The head of a ward robot hangs on two pivots. This part links each pivot to the head's mounting plate and stops the tilt at both ends. Order: 2,000 a year, one design for both sides.

From the tilt axis, with the head upright:
- **Pivot:** an M8 end. The part is clamped on it between faces 24 mm across, on the right through fibre washers that let it slip at 2.4 N m; the part's inner side is 51 mm from the head's middle.
- **Head plate:** rear face 58 mm ahead. M4 nuts 68 mm from the head's middle, 13 mm above and below the axis.
- **Stop rod:** 8 mm, fixed to the neck, 22 mm above the axis. It passes through the part.

The head moves 5° down and 45° up; the stops should act 2° beyond. If somebody leans on the head at the upper stop, the rod presses with 364 N, and the joint to the head plate sees 12 N m. The pivot's bearing is 30 mm further in, so this part alone must keep the pivot square.

Both the pivot's overhang and the leaning hand try to bend this piece, so it is thick for its size: 4 mm S235, laser cut, with one bend.

The foot turns outward onto the head plate, where a screwdriver can reach from behind. The 12 N m pulls on screws 26 mm apart with about 460 N. At 15 mm from the web, on half the 40 mm foot, that is 460 × 15 / 53 = 130 MPa. The overhang counts as well: the bearing holds the pivot against the rod's push, and 364 N × 30 mm is 11 N m across the web. Between the slots' front ends the web is 22 mm wide. If that strip took it all in bending, it would see 10,900 / 59 = 185 MPa. About half of the 11 N m also bends the foot, over its full 40 mm, and brings the stress there to about 180 MPa. S235 yields at 235 MPa, so both hold, with little to spare.

A curved slot at radius 22 mm, 8.4 mm wide, lets the rod pass and ends the travel 2° beyond each limit. Turned over, the same piece serves the other side; for this it has a second slot, mirrored below the axis. The plate is 62 mm high there, which leaves about 5 mm outside each slot.

The eye is laser cut with the slots, a little under size, and reamed to 8.1 mm. The reamer follows the cut hole, so eye and slots stay true to each other: the rod has only 0.2 mm on each side, and a bend can miss by more. The bend sets the eye's distance from the foot, so both arms of a robot are bent against the same stop. The screw holes are drilled after bending, as they lie beside the bend.

CAD program (build123d, mm):

```python
"""Tilt arm. The right arm, about the tilt axis; the left is the same piece turned over, and so each has two slots for the stop rod."""

import math
from build123d import *

PAN_Y = 30
TILT_DOWN = 5
TILT_UP = 45
SHEET = 2
CLEAR = {3: 3.4, 4: 4.5, 5: 5.5, 6: 6.6}  # clearance holes
ROD_D = 8
ROD_R = 22
TILT_OVER = 2
PIVOT_FLANGE = (24, 3)
ARM_EYE = 8.1
ARM_X = 51
ARM_T = 4  # each arm holds its overhung pivot square
ARM_SCREWS = [(68, z) for z in (-13, 13)]
HEAD_PLATE_Y = -30
X = Vector(1, 0, 0)
Y = Vector(0, 1, 0)
CUT, CLIP = Mode.SUBTRACT, Mode.INTERSECT
SIDES = (-1, 1)


def tan(degrees):
    return math.tan(math.radians(degrees))


def polar(radius, degrees):
    return radius * math.cos(math.radians(degrees)), radius * math.sin(math.radians(degrees))


def peg(at, way, length, d, draft=0.0):
    """A round of diameter d at its start that widens by its draft along its way."""
    plane = Plane(at, z_dir=way)
    return Solid.make_cone(d / 2, d / 2 + length * tan(draft), length, plane) if draft else Solid.make_cylinder(d / 2, length, plane)


def setback(angle, thickness=SHEET):
    """From the corner of a bend's outer faces to where it begins."""
    return 2 * thickness * tan(angle / 2)


def flange(corner, out, up, width, height, radius=3.0, thickness=SHEET, angle=90):
    """A bend and its leg. corner: where the outer faces of plate and leg would meet, at mid width; the plate ends its setback short of it."""
    t, back, rising = thickness, setback(angle, thickness), out * math.cos(math.radians(angle)) + up * math.sin(math.radians(angle))
    with BuildPart() as bent:
        with BuildSketch(Plane(corner, x_dir=out, z_dir=out.cross(up))):
            with Locations((-back, 2 * t)):
                Circle(2 * t)
                Circle(t, mode=CUT)
                Polygon((0, 0), (0, -4 * t), polar(4 * t, angle - 90), align=None, mode=CLIP)
            if height > back:
                with Locations(polar(back, angle)):
                    Rectangle(height - back, t, rotation=angle, align=(Align.MIN, Align.MIN))
        extrude(amount=width / 2, both=True)
        if radius and height > back:
            fillet(bent.edges().filter_by(Axis((0, 0, 0), rising.cross(out.cross(up)))).group_by(Axis((0, 0, 0), rising))[-1], radius)
    return bent.part


def holes(points, way, d, depth=SHEET):
    return [peg(point, way, depth, d) for point in points]


ROD_WALL = 5
ARM_FOOT = HEAD_PLATE_Y + SHEET - PAN_Y

foot, half, eye, high = ARM_FOOT, 20, PIVOT_FLANGE[0] / 2 + 1, ROD_R + ROD_D / 2 + ROD_WALL
play = math.degrees(0.2 / ROD_R)  # the slot is 0.4 wider than the rod
start, arc = 90 - TILT_DOWN - TILT_OVER + play, TILT_DOWN + TILT_UP + 2 * (TILT_OVER - play)
with BuildSketch() as slots:
    for way in SIDES:
        SlotArc(CenterArc((0, 0), ROD_R, way * start, way * arc), ROD_D + 0.4)
with BuildPart() as arm:
    with BuildSketch(Plane.YZ.offset(ARM_X)) as side:
        Polygon((foot + 2 * ARM_T, -half), (foot + 14, -half), (-ROD_R, -high), (eye, -high), (eye, high), (-ROD_R, high), (foot + 14, half), (foot + 2 * ARM_T, half), align=None)
        fillet([v for v in side.vertices() if abs(v.Y) > half + 1], 10)
        Circle(ARM_EYE / 2, mode=CUT)
        add(slots.sketch, mode=CUT)
    extrude(amount=ARM_T)
    add(flange((ARM_X, foot, 0), -Y, X, 2 * half, ARM_SCREWS[0][0] + 8 - ARM_X, thickness=ARM_T))
    add(holes([(x, foot, z) for x, z in ARM_SCREWS], Y, CLEAR[4], ARM_T), mode=CUT)

result = arm.part
```
